Inside a switch mechanism, this rod guides a heavy compression spring, 48 mm outside and 26 mm inside, and carries its thrust to a 12 mm crank pin. The pin sits between two crank plates 12.6 mm apart, whose round hubs reach up to 31 mm along the rod; the rod's other end slides through a pivoting block, 30 mm thick with a 24 mm bore, whose near face is 164 mm from the pin at dead centre, when the spring must be 112 mm long and pushes with 3,430 N, and whose far face is 231.4 mm from the pin at rest. Fitters must be able to lock the spring at its rest length while they mount or change the mechanism; plan for 1,200 a year, in an outdoor cabinet.

The spring's seat follows from dead centre: 164 − 112 = 52 mm from the crank pin. A collar there, 47 mm across and 6 mm thick, backs nearly the whole end of the spring.

Apart from the eye the rod is round, so it is turned in one piece from C45 bar. The shank is 23.9 mm, a sliding fit in the block and clear of the spring's bore. At 242 mm from the eye, its end still stands 10.6 mm out of the block at rest, so it can't drop out.

The eye is milled to 12 mm, leaving 0.3 mm a side between the crank plates. Its flats run 40 mm, past the plates' 31 mm reach. Pressure on the pin is 3,430 / (12 × 12) = 24 MPa, low for C45.

A 4 mm cross hole at 233 mm locks the spring. Its near edge lies 0.4 mm inside the block's far face at rest, so a taper-nosed pin draws the spring in by that much and holds it.

CAD program (FreeCAD, mm):

```python
"""Spring rod. A taper-nosed pin through its tail keeps the spring squeezed while the toggle is fitted or changed."""

import math

import FreeCAD as App
import Part
from FreeCAD import Vector

PIN_D = 12
EYE_T = 12
ROD_D, ROD_SEAT, ROD_L, ROD_EYE_D, ROD_COLLAR = 24, 52, 242, 22, (47, 6)
ROD_FLAT_L, ROD_EYE_BORE, ROD_HOLE_D, ROD_HOLE_AT = 40, PIN_D + 0.03, 4, 233


def spring_rod_blank():
    r, eye, collar, neck = ROD_D / 2 - 0.05, ROD_EYE_D / 2, ROD_COLLAR[0] / 2, ROD_SEAT - ROD_COLLAR[1]
    points = [(eye, 0), (eye, neck), (collar - 1, neck), (collar, neck + 1), (collar, ROD_SEAT), (r, ROD_SEAT), (r, ROD_L - 2), (r - 2, ROD_L), (0, ROD_L), (0, -eye)]
    outline = Part.makePolygon([Vector(x, 0, z) for x, z in points])
    mid = eye * math.sqrt(0.5)
    arc = Part.Arc(Vector(0, 0, -eye), Vector(mid, 0, -mid), Vector(eye, 0, 0)).toShape()
    profile = Part.Face(Part.Wire(outline.Edges + [arc]))
    return profile.revolve(Vector(0, 0, 0), Vector(0, 0, 1), 360)


rod = spring_rod_blank()
for x in (EYE_T / 2, -ROD_EYE_D):
    rod = rod.cut(Part.makeBox(ROD_EYE_D - EYE_T / 2, 2 * ROD_EYE_D, ROD_FLAT_L + ROD_EYE_D, Vector(x, -ROD_EYE_D, -ROD_EYE_D)))
rod = rod.cut(Part.makeCylinder(ROD_EYE_BORE / 2, 2 * EYE_T, Vector(-EYE_T, 0, 0), Vector(1, 0, 0)))
rod = rod.cut(Part.makeCylinder(ROD_HOLE_D / 2, 2 * ROD_D, Vector(0, -ROD_D, ROD_HOLE_AT), Vector(0, 1, 0)))

result = rod.removeSplitter()
Part.show(result)
```
